- Job: a dummy lamp on the left shoulder of a toy robot, beside the collar. It only has to look like a lamp; nothing lights up.
- Datum: x to the robot's left from its middle, y = 0 at the torso's seam with the front negative, z from the floor.
- Chest: a domed shoulder whose surface lies near y = -20 mm at the fixing hole. The hole is about 2.7 mm across in the wall, widening slightly toward the front, runs front to back, and is centred at x = 25, z = 157.7.
- Collar: a flat flank near x = 20.5 mm from y = 0 to -10.5, then slanting inward, at z = 164.6; it spreads downward, to x = 23 mm at z = 152.
- Room: the head turns above z = 167 mm, and the arm starts at x = 37.4 mm.
- A child may pull at it with 70 N.
- 100,000 a year.

An ornament at this volume should come out of the mould finished, so it is injection moulded in white ABS and needs no paint.

The body is a rounded pod, 12.4 x 14.4 mm in section and tilted 12 degrees. It tapers both ways from its widest section at y = -7 mm, where the mould parts and the gate sits. Its top reaches z = 165.6 mm, below the turning head.

The underside is the chest's own surface with 0.03 mm left for cement, so the pod sits tight on the dome. The collar's flank is cut away with 0.1 mm of clearance.

One peg along y enters the chest's hole. The shaped seat and the collar's flank stop the pod from turning, so a second peg isn't needed. The cement must take the 70 N, which a pull test has to confirm.

The model, in CadQuery:

```python
"""Left collar lamp."""

import cadquery as cq
from math import copysign, cos, hypot, pi, radians, sin, tan

DRAFT, CORE_DRAFT = 1.5, 0.6
BOND = 0.03  # cement line under trim
PEG_D = 2.4
CHEST = dict(half=36.4, low=105, belt=139, top=163.4, under=70, crown=2.7, shoulder=7, end=0.985)
CHEST_DEPTH, CHEST_FULLNESS = 30, 3
COLLAR_Z = 164.6
COLLAR_PLAN = [(20.8, 0), (20.3, 10.5), (10.4, 21.5), (-10.4, 21.5), (-20.3, 10.5), (-20.8, 0), (-20.3, -10), (-10.4, -17.5), (10.4, -17.5), (20.3, -10)]
LAMP, LAMP_Y, LAMP_SIZE = (25.2, 158.4), 7, (6.2, 7.2, 16.4, 5)  # half width, half height, reach forward and back
LAMP_PEG = (25, 157.7)


def outline(corners, z, inset=0.0):
    """A closed wire at height z through clockwise corners, its sides moved in by inset."""
    points = [cq.Vector(x, y, z) for x, y in corners]
    moved = []
    for k, point in enumerate(points):
        into = (point - points[k - 1]).normalized()
        out = (points[(k + 1) % len(points)] - point).normalized()
        both = into + out
        moved.append(point + cq.Vector(both.y, -both.x, 0) * (inset / (1 + into.dot(out))))
    return cq.Wire.makePolygon(moved, close=True)


def running(steps):
    """The running total of the steps, from 0 on."""
    run = [0.0]
    for step in steps:
        run.append(run[-1] + step)
    return run


def passed(run, distance):
    """How many entries of a running total lie within a distance."""
    return sum(r <= distance for r in run)


def bulge(z, half, depth, past=1):
    """Half a superellipse across x, leaning in from the parting by the draft."""
    lean, power = tan(radians(DRAFT)), 2 / CHEST_FULLNESS

    def point(x, out):
        return cq.Vector(x, -out, z - out * lean)

    turns = [k * pi / 400 for k in range(401)]
    rises = [0, *(depth * sin(t) ** power for t in turns[1:-1]), 0]
    fine = [point((half - lean * rise) * copysign(abs(cos(t)) ** power, cos(t)), rise) for t, rise in zip(turns, rises)]
    run = running((b - a).Length for a, b in zip(fine, fine[1:]))
    points = [fine[0]]
    for k in range(1, 14):
        s = run[-1] * k / 14
        i = passed(run, s) - 1
        points.append(fine[i] + (fine[i + 1] - fine[i]) * ((s - run[i]) / (run[i + 1] - run[i])))
    points.append(fine[-1])
    ways = [cq.Vector(-lean, -way, -lean * way).normalized() * (run[-1] / 14) for way in (1, -1)]
    back = [fine[-1], point(-half - past * lean, -past), point(half + past * lean, -past), fine[0]]
    return cq.Wire.assembleEdges([
        cq.Edge.makeSpline(points, tangents=ways, parameters=list(range(15)), scale=False),
        *(cq.Edge.makeLine(a, b) for a, b in zip(back, back[1:])),
    ])


def barrel(depth, grow, half, low, belt, top, under, crown, shoulder, end):
    """Half an upright barrel with a domed top, lofted through its sections and run past the parting."""
    def row(z):
        t = (z - belt) / (top - belt + grow) if z > belt else (belt - z) / under

        def full(power):
            return (1 - t ** power) ** (1 / power)

        return z, (half + grow) * full(shoulder if z > belt else 3), (depth + grow) * full(crown if z > belt else 3)

    last = belt + end * (top - belt + grow)
    fine = [row(low + (last - low) * sin(k * pi / 1200)) for k in range(601)]
    run = running(hypot(b[0] - a[0], b[2] - a[2]) for a, b in zip(fine, fine[1:]))
    rows = [fine[min(passed(run, run[-1] * k / 15 - 1e-9), 600)] for k in range(16)]
    return cq.Workplane(obj=cq.Solid.makeLoft([bulge(*r) for r in rows]))


def peg(point, tip, root):
    """A round peg along -y, chamfered at its tip and widening to its root by the draft."""
    radius, lead = (PEG_D - 0.06) / 2, 0.3
    wide = radius + (root - tip) * tan(radians(CORE_DRAFT))
    return (
        cq.Workplane("XY", origin=(point[0], 0, point[1]))
        .polyline([(0, -tip), (radius - lead, -tip), (radius, -tip - lead), (wide, -root), (0, -root)])
        .close()
        .revolve(360, (0, 0), (0, 1))
    )


def collar(grow):
    plan = [(x, -y) for x, y in COLLAR_PLAN]
    sections = [outline(plan, 152, -2.6 - grow), outline(plan, COLLAR_Z + 1, 0.2 - grow)]
    return cq.Workplane(obj=cq.Solid.makeLoft(sections, ruled=True))


def make_left_collar_lamp():
    wide, high, forward, back = LAMP_SIZE

    def section(y, size):
        plane = cq.Workplane("XZ", origin=(LAMP[0], -(LAMP_Y + y), LAMP[1])).transformed(rotate=(0, 0, 12))
        return plane.ellipse(wide * size, high * size).val()

    def nose(reach):
        angles = [radians(a) for a in range(0, 81, 10)]
        return cq.Workplane(obj=cq.Solid.makeLoft([section(reach * sin(a), cos(a) - 0.04 * sin(a)) for a in angles]))

    stem = peg(LAMP_PEG, 13, 26)
    chest = barrel(CHEST_DEPTH, BOND, **CHEST)
    return nose(-back).union(nose(forward)).cut(chest.cut(stem).add(collar(0.1)))


result = make_left_collar_lamp()
```
